Two hydraulic hoses must be held clear of a robot's boom by an arm on the tilt cylinder, so that their short ends at the ports never flex. The cylinder offers a flat pad, 36 × 20 mm, with two M6 threads 20 mm apart along its length; the pad's middle is the datum. The hoses' twin clamp has a base of 30 × 50 mm with one M6 screw through its centre, which belongs 115 mm forward and 110 mm to the left, in the plane of the pad. Allow for a 200 N pull at the clamp by someone who grabs a hose. Per year, 40 are made for outdoor use.

A flat arm is enough, since pad and clamp lie in one plane. It is laser-cut from 6 mm S235, with a round end of 20 mm radius on the pad and one of 30 mm radius under the clamp. The larger end supports the whole clamp base, whose corners reach 29 mm from the screw.

A 200 N pull square to the plate, 152 mm from the nearer screw, gives 30 N m. Across that screw's hole about 35 mm of width remains, so the stress is near 145 MPa, below the 235 MPa yield. A 4 mm plate would reach about 330.

Two 6.6 mm holes take the screws into the pad. The clamp's hole is tapped M6, which saves a loose nut, and 6 mm of plate gives six turns. The bracket is tumbled, because hoses and hands touch its edges, then powder-coated with the thread masked.

CAD program (build123d, mm):

```python
"""Hose bracket."""

import math
from build123d import *

CLEAR = {3: 3.4, 4: 4.5, 5: 5.5, 6: 6.6, 8: 9, 10: 11, 12: 13.5, 16: 17.5, 20: 22}
HOSE_BRACKET_T, HOSE_BRACKET_R, HOSE_BRACKET_SCREWS, HOSE_CLAMP_AT = 6, (20, 30), [(-10, 0), (10, 0)], (115, 110)


def sin(degrees):
    return math.sin(math.radians(degrees))


def cos(degrees):
    return math.cos(math.radians(degrees))


def polar(r, degrees, centre=(0, 0)):
    return centre[0] + r * cos(degrees), centre[1] + r * sin(degrees)


def bearing_to(a, b):
    return math.degrees(math.atan2(b[1] - a[1], b[0] - a[0]))


def band(circles):
    """The face inside a band laid anticlockwise round circles; r = 0 is a sharp corner, r < 0 a hollow one."""
    runs = []
    for (x0, y0, r0), (x1, y1, r1) in zip(circles, circles[1:] + circles[:1]):
        out = bearing_to((x0, y0), (x1, y1)) - math.degrees(math.acos((r0 - r1) / math.dist((x0, y0), (x1, y1))))
        runs.append((out, polar(r0, out, (x0, y0)), polar(r1, out, (x1, y1))))
    edges = []
    for (x, y, r), (came, _, arrive), (goes, leave, end) in zip(circles, runs[-1:] + runs[:-1], runs):
        if r:
            middle = came + (goes - came) % 360 / 2 if r > 0 else came - (came - goes) % 360 / 2
            edges.append(Edge.make_three_point_arc(arrive, polar(r, middle, (x, y)), leave))
        edges.append(Edge.make_line(leave, end))
    return Face(Wire(edges))


def holes(d, *centres):
    """Round holes in the sketch that is being drawn."""
    with Locations(*centres):
        Circle(d / 2, mode=Mode.SUBTRACT)


with BuildPart() as bracket:
    with BuildSketch():
        add(band([(0, 0, HOSE_BRACKET_R[0]), (*HOSE_CLAMP_AT, HOSE_BRACKET_R[1])]))
        holes(CLEAR[6], *HOSE_BRACKET_SCREWS)
        holes(6, HOSE_CLAMP_AT)
    extrude(amount=HOSE_BRACKET_T)

result = bracket.part
```
